- Turns an air line through 90 degrees, and swivels by hand on a plastic pivot.
- Datum: the crossing of the pivot's axis and the hose's axis.
- Pivot, as distances from the datum: boss face, 11.4 mm across, at 7.3. Neck of 7.8 mm up to 5.9. Barb of 8.5 mm from 5.9 to 5.6, tapering to 6.8 mm at 4.3. An O-ring, 5.3 x 1, on a 5.4 mm step from 3.8 to 2.4. End at 1.6.
- Hose: 6 mm outside, pushed 11.4 mm in. A bought grip cassette, 4.7 mm long, 9.26 mm across with 9.45 mm barbs, sits at the mouth. A rubber seal behind it needs a room of 8.4 x 3.2 mm.
- Pressure 10 bar. The joint is assembled once.
- 3,000 a year.

The pivot side must hold, seal and turn. An 8.0 mm lip, 1.2 mm long, snaps over the 8.5 mm barb. Air on the 7 mm sealing bore pushes with 38 N, and the lip bears it on 6.5 mm², or 6 MPa. The snap stretches the lip by 6%, once; this is the weak spot and is to be tested. Beyond the lip the 7 mm bore squeezes the O-ring by 20%.

The hose side is a stepped socket: 9.2 mm for the cassette, whose barbs bed into the plastic, 8.4 mm for the seal and 6.2 mm for the hose. The wall round the cassette is 1.2 mm. The mouth is 20.5 mm from the datum, which leaves room for the 4 mm airway to turn below the hose.

The elbow is moulded in acetal, parted through the socket's axis, with a core for each bore. The 8.7 mm groove behind the lip is turned in afterwards, as it is too deep to strip off a core.

The model, in CadQuery:

```python
"""Elbow."""

import math
import cadquery as cq

EDGE = 0.3  # lead-in and edge break
SWIVEL_PLAY = 0.1
SOCKET_D = 11.6
AIRWAY_D = 4
HOSE_D = 6
HOSE_PLAY = 0.2
HOSE_IN = 11.4
CASSETTE_D = 9.2
CASSETTE_L = 4.7
GLAND_D, GLAND_W = 8.4, 3.2  # the tube seal's room
DRAFT = math.tan(math.radians(1))
BOSS_D, BOSS_REACH, ELBOW_REACH, ELBOW_RISE, ELBOW_HEEL = 11.4, 8.2, 15.5, 20.5, 5
PIVOT_SEAT = 7
PIVOT_SEAT_AT = 11.7
PIVOT_ROOT = 5.4
PIVOT_GLAND_W = 1.4
CATCH_D = 8
CATCH_L = 1.2
PIVOT_BARB_D = 8.5
CATCH_GROOVE_W = 1  # behind the lip; turned in, as it is too deep to strip off a core


def half_section(points, plane="XZ"):
    """A half section through (diameter, height) points, to revolve."""
    return cq.Workplane(plane).polyline([(d / 2, z) for d, z in points]).close()


def band(d0, d1, z0, z1, plane="XZ"):
    """The section of a ring or a groove."""
    return half_section([(d0, z0), (d1, z0), (d1, z1), (d0, z1)], plane)


def socket_bore(mouth):
    """Steps of a push-in socket: cassette, seal and tube."""
    seal, tube = mouth - CASSETTE_L, mouth - CASSETTE_L - GLAND_W
    return [(0, mouth), (CASSETTE_D + EDGE, mouth), (CASSETTE_D, mouth - EDGE), (CASSETTE_D, seal), (GLAND_D + DRAFT * GLAND_W, seal), (GLAND_D, tube),
            (HOSE_D + HOSE_PLAY + DRAFT * HOSE_IN / 2, tube), (HOSE_D + HOSE_PLAY, mouth - HOSE_IN), (0, mouth - HOSE_IN)]


ALONG_X = cq.Plane(origin=(0, 0, 0), xDir=(0, 1, 0), normal=(0, 0, -1))  # half sections about X
ELBOW_MOUTH, ELBOW_GLAND = BOSS_REACH + SWIVEL_PLAY - ELBOW_REACH, PIVOT_SEAT_AT + PIVOT_GLAND_W - ELBOW_REACH
CATCH_GROOVE = (PIVOT_BARB_D + 2 * SWIVEL_PLAY, ELBOW_MOUTH + CATCH_L, ELBOW_MOUTH + CATCH_L + CATCH_GROOVE_W)
NOSE_BORE = PIVOT_ROOT + 2 * SWIVEL_PLAY
ELBOW_BORE = [(0, ELBOW_MOUTH), (CATCH_D + EDGE, ELBOW_MOUTH), (CATCH_D, ELBOW_MOUTH + EDGE), (CATCH_D, CATCH_GROOVE[2]), (PIVOT_SEAT, CATCH_GROOVE[2] + CATCH_D - PIVOT_SEAT),
              (PIVOT_SEAT, ELBOW_GLAND), (NOSE_BORE, ELBOW_GLAND), (NOSE_BORE - 0.1, AIRWAY_D / 2 + EDGE / 2), (AIRWAY_D, AIRWAY_D / 2 + 1), (0, AIRWAY_D / 2 + 1)]
grooved = True

# wedges that trim the two legs to the mitre, and the corner to the heel
FAR = 3 * ELBOW_RISE
above_mitre = cq.Workplane("XZ").polyline([(-FAR, FAR), (FAR, -FAR), (FAR, FAR)]).close().extrude(BOSS_D, both=True)
below_mitre = cq.Workplane("XZ").polyline([(-FAR, FAR), (FAR, -FAR), (-FAR, -FAR)]).close().extrude(BOSS_D, both=True)
heel_at = ELBOW_HEEL * math.sqrt(2)
heel = cq.Workplane("XZ").polyline([(heel_at - FAR, -FAR), (heel_at + FAR, -FAR), (heel_at + FAR, FAR)]).close().extrude(BOSS_D, both=True)

riser = (
    half_section([(0, -BOSS_D), (BOSS_D, -BOSS_D), (BOSS_D, BOSS_D / 2 + EDGE), (SOCKET_D, ELBOW_RISE - CASSETTE_L), (SOCKET_D, ELBOW_RISE), (0, ELBOW_RISE)])
    .revolve()
    .intersect(above_mitre)
)
elbow = (
    half_section([(0, ELBOW_MOUTH), (BOSS_D - EDGE / 2, ELBOW_MOUTH), (BOSS_D, -BOSS_D / 2 - EDGE), (BOSS_D, BOSS_D), (0, BOSS_D)], ALONG_X)
    .revolve()
    .intersect(below_mitre)
    .union(riser)
    .cut(heel)
    .cut(half_section(ELBOW_BORE, ALONG_X).revolve())
    .cut(half_section(socket_bore(ELBOW_RISE)).revolve())
    .cut(cq.Workplane(obj=cq.Solid.makeCone(AIRWAY_D / 2 - 0.2, AIRWAY_D / 2 + 0.3, ELBOW_RISE)))
)
if grooved:
    elbow = elbow.cut(band(0, *CATCH_GROOVE, ALONG_X).revolve())

result = elbow
```
